- Holds the outer ring of a motor's front bearing in its bracket, so that the shaft can't move inward. Datum: the ring's rear face.
- Bearing: 47 mm outside; the ring's flat face runs from about 39.3 to 45.9 mm diameter. The inner ring, 28.6 mm, turns.
- Bracket: a flat face round the bearing, up to 67 mm diameter, lies 0.15 mm ahead of the datum. It has four M3 threads on a 57 mm circle.
- Screw heads with their washers are 3.4 mm high.
- A 25 mm shaft collar turns in the middle.
- Winding ends begin 6 mm behind the datum.
- Axial load 98 N, in either sense of rotation; dry, warm interior.
- Quantity: 30,000 a year.

A flat ring does the whole job, so it is blanked and pierced in one stroke from 2 mm S355, then zinc plated.

The 41 mm bore overlaps the outer ring's face by about 2.4 mm all round and stays 6 mm clear of the inner ring. The outside matches the bracket's 67 mm face and leaves 3.3 mm of steel beyond the 3.4 mm screw holes.

The ring rests on the bearing first, with 0.15 mm still open under the screws. Tightening them bends it down, so it clamps the bearing whatever the small errors in width and depth. The 98 N is only 25 N a screw.

Thickness is bounded behind: 2 mm of plate and 3.4 mm of head and washer make 5.4 mm, which leaves 0.6 mm to the winding ends.

CAD program (FreeCAD, mm):

```python
"""Bearing retainer."""

import math
import FreeCAD as App
import Part
from FreeCAD import Vector

CLEARANCE = {2.5: 2.9, 3: 3.4, 4: 4.5}
RETAINER_D = 67
RETAINER_BORE = 41
RETAINER_T = 2
RETAINER_CIRCLE = 57
RETAINER_SCREW = (3, 8, 5.6, 2.4, 3)  # a low head, for its distance from the coils


def polar(r, angle):
    return r * math.cos(math.radians(angle)), r * math.sin(math.radians(angle))


def four(circle, angle):
    return [polar(circle / 2, angle + 90 * k) for k in range(4)]


RETAINER_SCREWS = four(RETAINER_CIRCLE, 0)


def make_ring(bore, outside, thickness):
    ring = Part.makeCylinder(outside / 2, thickness)
    return ring.cut(Part.makeCylinder(bore / 2, thickness + 2, Vector(0, 0, -1)))


retainer = make_ring(RETAINER_BORE, RETAINER_D, RETAINER_T)
holes = [
    Part.makeCylinder(CLEARANCE[RETAINER_SCREW[0]] / 2, RETAINER_T + 2, Vector(x, y, -1))
    for x, y in RETAINER_SCREWS
]
retainer = retainer.cut(holes)

result = retainer
Part.show(result)
```
